At the inner end of a 10 mm air cylinder a rod seal must be kept in its seat, and the rod must be guided. One piece should do both. Datum: the end face of the cylinder bore; the piston lies below it.

- Seat in the aluminium housing: 9 mm H7, from the datum up to a step at 2.25 mm. The 4 × 7 mm seal sits beyond that step.
- Rod: 3.96 mm, ground, sliding 8.1 mm. Side force up to 170 N at rest with the jaws closed.
- A rubber ring 1 mm thick, 8.6 mm outside and 5.8 mm inside, is glued under the piece. The piston's 8 mm washer lands on it.
- If a blow squeezes the rubber by a quarter, metal must meet metal.
- Fitted from the piston side, with no screws; air up to 8 bar from below.
- 5,000 a year.

The rod needs a bearing on the greased side of its seal, so I make the retainer of phosphor bronze and let the rod run in it. With the nose below, the 4.0 mm bore is 3 mm long. Less its chamfer, 170 / (4 × 2.8) = 15 MPa, which is light for bronze.

The outside is 9.03 mm, a press fit in the seat, with a 30° lead at the end that enters first. The flange is 2.25 mm thick, so it fills the seat and ends flush with the bore. Air from below only pushes it harder against the step.

The nose is 5.6 mm across and stands 0.75 mm down through the rubber ring. The washer meets it after 0.25 mm of squeeze. Bearing and press diameter are turned in one chucking, so that the rod runs true to the housing.

The model, in CadQuery:

```python
"""Seal retainer. Origin on the face that carries the buffer. The other face seats on the housing's step."""

import math
import cadquery as cq

EDGE = 0.2
LEAD_IN, LEAD_ANGLE = 0.35, 30  # where a seal or a press fit enters
ROD_D = 4
RETAINER_D, RETAINER_T, RETAINER_PRESS = 9, 2.25, 0.03
NOSE_D, NOSE_L = 5.6, 0.75  # it stands inside the buffer, and ends the stroke if a blow squeezes that by a quarter


def tan(degrees):
    return math.tan(math.radians(degrees))


r, bore = (RETAINER_D + RETAINER_PRESS) / 2, ROD_D / 2
retainer = (
    cq.Workplane("XZ")
    .polyline([
        (bore, -NOSE_L), (NOSE_D / 2, -NOSE_L), (NOSE_D / 2, 0), (r, 0), (r, RETAINER_T - LEAD_IN), (r - LEAD_IN * tan(LEAD_ANGLE), RETAINER_T),
        (bore + EDGE, RETAINER_T), (bore, RETAINER_T - EDGE)])
    .close()
    .revolve(360, (0, 0, 0), (0, 1, 0))
)

result = retainer
```
